A nut is needed that climbs an M3 bolt and drives a wedge sideways, to clamp a carriage to its driving tongue. Zero is the bolt's axis; heights are from the cylinder's bore axis.

- Wedge: its slope stands at 60 degrees to the horizontal and faces the nut. It passes 3.9 from the bolt's axis at a height of 25.3, and comes nearer as it rises. The wedge's tail closes the top at 29.4.
- Carriage pocket, aluminium: end wall at 4.5 on the other side, from 24.9 up, flat over a width of 6.6.
- Bolt: comes from above; tightened, its tip is at 23.4.
- Below, a moving plastic strip passes at up to 20.3. Stay above 21.

Thrust of up to 393 N presses on the nut in one direction of travel and comes off it in the other. It must not turn with the bolt, since no tool can reach it. 12,000 a year, greased.

The thrust goes in at the slope and out at the pocket's wall, so the nut is a short block between the two. It is sintered steel, pressed on its side to give slope and back in one stroke, then drilled and tapped M3.

It stands from 23.4 to 28, level with the bolt's tip, which gives 4.6 of thread and leaves 1.4 under the wedge's tail for climbing. Through the slope the thrust pulls on the bolt with at most 393 x tan 30 = 227 N, about 45 MPa in an M3.

The width is 6.5, which just fits the flat of the wall. Held flat there, the nut can't turn. Its back bears over some 2.7 of height: 393 / (2.7 x 6.5) = 22 MPa on the aluminium.

The slope ends at 24.8 in a short upright toe, which avoids a feather edge that would crumble in pressing. Corners are rounded to 0.4.

The part in FreeCAD (millimetres):

```python
"""Cone nut."""

import math
import FreeCAD as App
import Part
from FreeCAD import Vector

M3 = (3, 0.5, 2.5)
HEAD_L = 38
TABLE = 39.5
BOLT_X = 24.5
POCKET_L = 58
WEDGE_W = 6.5
WEDGE_ANGLE = 60
WEDGE_Z = 25.3
WEDGE_T = 1.6
NUT_Z, NUT_TOP, NUT_TOE = 23.4, 28, 24.8


def slope(degrees):
    return math.tan(math.radians(degrees))


def on_slope(z):
    """A point of the slope that wedge and nut share, about their bolt."""
    return HEAD_L / 2 - BOLT_X + WEDGE_T + (z - WEDGE_Z) / slope(WEDGE_ANGLE), z


def rounded_prism(*corners):
    points = [Vector(x, -WEDGE_W / 2, z) for x, z in corners]
    side = Part.Face(Part.makePolygon(points + points[:1]))
    prism = side.extrude(Vector(0, WEDGE_W, 0))
    edges = [e for e in prism.Edges if e.BoundBox.YLength > WEDGE_W / 2]
    return prism.makeFillet(0.4, edges)


def nut_body():
    """Its back slides up the pocket's end."""
    back = POCKET_L / 2 - BOLT_X
    return rounded_prism((on_slope(NUT_TOE)[0], NUT_Z), (back, NUT_Z), (back, NUT_TOP), on_slope(NUT_TOP), on_slope(NUT_TOE))


nut = nut_body().cut(Part.makeCylinder(M3[0] / 2, TABLE))

result = nut
Part.show(result)
```
